The top of an outrunner's rotor: it joins the magnet ring to the shaft, and spins at 63,000 rpm with 16 mN m peak torque. Keep it light, and let cooling air in.

Heights are from the motor's mounting face:
- Shaft: 1.495 mm, +0/-0.003, right through.
- Propeller: sits on this part at 12.0, pushed on with 20 N.
- Upper bearing: face at 7.7. Only its inner ring, 2.2 mm outside, may be touched, and it takes that push.
- Steel ring: 14 mm outside, bore 13.0 H6, top edge at 8.65.
- Twelve magnets inside the ring, 2.4 mm wide, 30° apart, inner faces at 5.68 mm radius, top ends at 7.8. This part must space them.
- Coils below: up to 8.75 high, out to 5.1 mm radius.

We build 50,000 a year.

Low mass and a tight press on the shaft point to 7075-T6. Spigot, boss and bore are turned in one chucking so that ring and shaft share an axis; the hub's top face and the bore's upper lead-in are finished after parting off, and the openings are milled.

The hub is 4.8 mm across and bored 1.485 mm H6, 0.001 to 0.010 mm tight over 2.4 mm. At the loosest, 26 MPa × 11.5 mm² × 0.1 × 0.75 mm would hold 22 mN m when cold, but only between perfectly smooth faces: their roughness can use up the 0.001 mm, so the press can't be relied on there. At the tightest the bore's skin just reaches yield. The thin boss below is bored 1.6 mm to hold retaining compound, which must carry the 16 mN m alone at the loosest, and must help when the hub is warm. That asks 2.8 MPa of it over 7.7 mm² of shaft, well within such a compound's strength. Its 2.1 mm tip stays within the bearing's inner ring.

The spigot is 13.045 mm, a press in the ring. Twelve fingers, 0.5 mm long, leave 2.45 mm slots for the magnets.

Four windows leave spokes 0.75 mm thick and 1.76 mm wide at the neck, where peak torque puts about 1.2 N on each. The inner cone clears the coils by over 0.6 mm. Four crescent pockets sit at the spokes' ends.

The model, in build123d:

```python
"""Bell cap. Four spokes on a cone between hub and rim; the spigot carries the ring and spaces the magnets, the boss bears on the upper inner ring."""

from math import cos, radians, tan
from build123d import *

MOTOR_D = 14.0
EDGE = 0.1  # broken edges and lead-ins
SHAFT_D = 1.5
JOURNAL_D = SHAFT_D - 0.005  # as ground: it slides through the bearings
TUBE_TOP_Z = 7.7
SEAM_Z = 8.65
RING_BORE = 13.0
MAGNETS = 12
MAGNET_W = 2.4
MAGNET_Z, MAGNET_L = 2.8, 5.0  # lower end and length
FIRST_MAGNET = 6  # from the middle of a window
SPIGOT_D = RING_BORE + 0.045  # press fit
SPIGOT_Z = MAGNET_Z + MAGNET_L  # the magnets butt against it
FINGER_D, FINGER_Z = SPIGOT_D - 2 * EDGE, SPIGOT_Z - 0.5  # twelve fingers on the spigot space the magnets
MAGNET_SLOT_W = MAGNET_W + 0.05
CAP_BORE = 12.1
RIM_Z = 9.55
CONE_TOP_Z = 11.05
SPOKE_T = 0.75
HUB_D, HUB_TOP_Z, HUB_EDGE_R = 4.8, 12.0, 0.25
HUB_BORE = JOURNAL_D - 0.01  # light press fit, in the thick of the hub only
BOSS_BORE, BOSS_BORE_Z = 1.6, 9.4  # the thin boss is not pressed: this gap holds retaining compound
BOSS_TIP_D, BOSS_D = 2.1, 2.5  # the tip bears on the inner ring only
ROOF_R = 3.5  # the hollow is flat inside this radius
BOSS_ROOT_R, RIM_CORNER_R = 0.8, 0.1
CONE_SLOPE = (CONE_TOP_Z - RIM_Z) / ((MOTOR_D - HUB_D) / 2)
WINDOWS = 4
WINDOW_X, WINDOW_W, WINDOW_R, WINDOW_TAPER = 2.5, 4.5, 1.7, 9
WINDOW_FLOOR_Z = 9.05
POCKET_X, POCKET_R = 5.85, 3.0
POCKET_FLOOR_Z, POCKET_BLEND_R = 9.5, 0.2


def spoke_underside(r):
    """Height of the cap's inner cone at radius r."""
    return RIM_Z + (MOTOR_D / 2 - r) * CONE_SLOPE - SPOKE_T


def window_outline():
    """One window along +X: round beside the hub, narrowing toward the rim."""
    reach = MOTOR_D / 2 + 2 * WINDOW_R
    taper = radians(WINDOW_TAPER)
    half = WINDOW_W / 2 - WINDOW_R + WINDOW_R / cos(taper) + WINDOW_R * tan(taper)
    far = half - (reach - WINDOW_X) * tan(taper)
    with BuildSketch() as window:
        Polygon((WINDOW_X, -half), (reach, -far), (reach, far), (WINDOW_X, half), align=None)
        fillet(window.vertices().group_by(Axis.X)[0], WINDOW_R)
    return window.sketch


r, hub, bore, relief = MOTOR_D / 2, HUB_D / 2, HUB_BORE / 2, BOSS_BORE / 2
root, corner, edge = (BOSS_D / 2, spoke_underside(ROOF_R)), (CAP_BORE / 2, spoke_underside(CAP_BORE / 2)), (hub, HUB_TOP_Z)
with BuildPart() as crescent:
    with BuildSketch():
        Circle(POCKET_R)
    extrude(amount=HUB_TOP_Z - POCKET_FLOOR_Z)
    fillet(crescent.edges().sort_by(Axis.Z)[0], POCKET_BLEND_R)
with BuildPart() as cap:
    with BuildSketch(Plane.XZ) as section:
        Polygon((relief + EDGE / 2, TUBE_TOP_Z), (BOSS_TIP_D / 2, TUBE_TOP_Z), (BOSS_D / 2, TUBE_TOP_Z + (BOSS_D - BOSS_TIP_D) / 2),
                root, (ROOF_R, spoke_underside(ROOF_R)), corner, (CAP_BORE / 2, FINGER_Z), (FINGER_D / 2, FINGER_Z), (FINGER_D / 2, SPIGOT_Z),
                (SPIGOT_D / 2, SPIGOT_Z + 2 * EDGE), (SPIGOT_D / 2, SEAM_Z), (r - EDGE, SEAM_Z), (r, SEAM_Z + EDGE), (r, RIM_Z), (hub, CONE_TOP_Z), edge,
                (bore + EDGE, HUB_TOP_Z), (bore, HUB_TOP_Z - EDGE), (bore, BOSS_BORE_Z + relief - bore), (relief, BOSS_BORE_Z),
                (relief, TUBE_TOP_Z + EDGE / 2), align=None)
        for point, radius in ((root, BOSS_ROOT_R), (corner, RIM_CORNER_R), (edge, HUB_EDGE_R)):
            fillet(section.vertices().sort_by_distance(point)[0], radius)
    revolve(axis=Axis.Z)
    # A slot for each magnet, between the fingers
    with BuildSketch(Plane.XY.offset(FINGER_Z)):
        with PolarLocations(CAP_BORE / 2, MAGNETS, FIRST_MAGNET):
            Rectangle(MAGNET_SLOT_W / 2, MAGNET_SLOT_W)
    extrude(amount=SPIGOT_Z - FINGER_Z, mode=Mode.SUBTRACT)
    # Cooling windows, which leave a ledge on the rim
    with BuildSketch(Plane.XY.offset(WINDOW_FLOOR_Z)):
        with PolarLocations(0, WINDOWS):
            add(window_outline())
    extrude(amount=HUB_TOP_Z - WINDOW_FLOOR_Z, mode=Mode.SUBTRACT)
    # A crescent pocket at the end of each spoke, its wall blended into its floor
    with Locations((0, 0, POCKET_FLOOR_Z)):
        with PolarLocations(POCKET_X + POCKET_R, WINDOWS, 180 / WINDOWS):
            add(crescent.part, mode=Mode.SUBTRACT)

result = cap.part
```
